In a wheel's planetary reducer, three planets run on pins pressed into the output carrier. This piece ties the pins' free ends together and sets the planets' end play. Datum: the carrier's face on the axle, z toward the motor, in mm.
- Pins: 6 across, on a 16.8 radius at 0, 120 and 240°, ending at z 18.1. Holes within a 0.02 zone of the carrier's.
- Planets: 14 wide, 18.2 over the tips, a 0.5 washer at each face, 0.2 of end play in all.
- Fixed ring gear round it: 49.4 inside the tips.
- Sun through the middle: 18.2 across. The next carrier's hub, 21 across, reaches in to z 15.5; its face is at z 18.7 and turns faster.
- Each pin carries up to 833 N, along its orbit.
- Grease; 1,000 a year.

The planets need 14 + 2 × 0.5 + 0.2 = 15.2 mm between the carrier and this ring. Three posts of that length, in one piece with it, set the distance: the cheek is pressed along the pins until they touch the carrier.

It is 42CrMo4, turned to 46 mm across with a 22 mm bore. That clears the ring gear's tips by 1.7 mm and the neighbouring hub by 0.5 mm. Three bays, 20 mm wide, are then milled out for the planets, with 0.9 mm on each side of their tips. What remains between them is the posts.

The ring itself is 3 mm thick, so the whole piece is 18.2 mm long. The pins end 0.1 mm under its face, and the next carrier passes 0.5 mm away. The 5.97 mm pin holes are reamed through cheek and carrier clamped together, which keeps the pins parallel; the two stay a marked pair.

The model, in build123d:

```python
"""Second cheek. Here z = 0 is the ring's face toward the motor, and z runs toward the carrier, which the posts meet at z 18.2."""

import math
from build123d import *

TIGHT = 0.03
MODULE = 0.7
SUN2_TEETH, PLANET2_TEETH, PLANET2_W = 24, 24, 14
ORBIT2 = MODULE * (SUN2_TEETH + PLANET2_TEETH) / 2
PLANET_ANGLES = (0, 120, 240)
PIN_D = 6
WASHER_T = 0.5
END_PLAY = 0.1
CHEEK_T = 3
CHEEK2_D = 46
CHEEK2_BORE = 22
BAY2_W = 20
SIDE = WASHER_T + END_PLAY
POST2_L = PLANET2_W + 2 * SIDE
CHEEK2_OUTSIDE, CHEEK2_INSIDE = [(CHEEK2_D, CHEEK_T + POST2_L, 0.3)], [(CHEEK2_BORE, CHEEK_T + POST2_L, (0.3, 0))]


def polar(radius, angle):
    return radius * math.cos(math.radians(angle)), radius * math.sin(math.radians(angle))


PINS2 = [polar(ORBIT2, a) for a in PLANET_ANGLES]
DOWN = (Align.CENTER, Align.CENTER, Align.MAX)


def flank(steps, way):
    """The (radius, z) corners of turned steps, with their chamfers; way is 1 outside and -1 in a bore."""
    corners, z0 = [], 0
    for k, (d, z1, edge) in enumerate(steps):
        first, last = edge if isinstance(edge, tuple) else (edge, edge)
        if k > 0:
            first = min(first, max(way * (d - steps[k - 1][0]) / 2, 0))
        if k < len(steps) - 1:
            last = min(last, max(way * (d - steps[k + 1][0]) / 2, 0))
        corners += [(d / 2 - way * first, z0), (d / 2, z0 + first)] if first else [(d / 2, z0)]
        corners += [(d / 2, z1 - last), (d / 2 - way * last, z1)] if last else [(d / 2, z1)]
        z0 = z1
    return [p for p, before in zip(corners, [(-1, -1), *corners]) if math.dist(p, before) > 1e-6]


def half_section(outside, inside=None, grooves=()):
    """Half the section of a turned piece, to be revolved about z."""
    with BuildSketch(Plane.XZ, mode=Mode.PRIVATE) as section:
        Polygon(*flank(outside, 1), *flank(inside or [(0, outside[-1][1], 0)], -1)[::-1], align=None)
        for root_d, z, width in grooves:
            with Locations((root_d / 2, z)):
                Rectangle(2, width, align=Align.MIN, mode=Mode.SUBTRACT)
    return section.sketch


def reamed(places, d, depth, drilled=None):
    """Reamed holes with a lead-in, at places that face out of the piece."""
    with Locations(*places):
        Cylinder(d / 2, depth, align=DOWN, mode=Mode.SUBTRACT)
        Cone(d / 2, d / 2 + 0.3, 0.3, align=DOWN, mode=Mode.SUBTRACT)
        if drilled:
            Cylinder(d / 2 - 0.1, drilled, align=DOWN, mode=Mode.SUBTRACT)


def on_top(points, z):
    return [Location((x, y, z)) for x, y in points]


outside = CHEEK2_OUTSIDE
inside = CHEEK2_INSIDE
pins = PINS2
bay_w = BAY2_W

section, (d, length, _) = half_section(outside, inside), outside[0]
with BuildPart() as ring:
    revolve(section, Axis.Z)
    with BuildSketch(Plane.XY.offset(CHEEK_T)):
        with PolarLocations(0, len(pins)):
            Rectangle(d, bay_w, align=(Align.MIN, Align.CENTER))
    extrude(amount=length, mode=Mode.SUBTRACT)
    reamed(on_top(pins, CHEEK_T), PIN_D - TIGHT, CHEEK_T)

result = ring.part
```
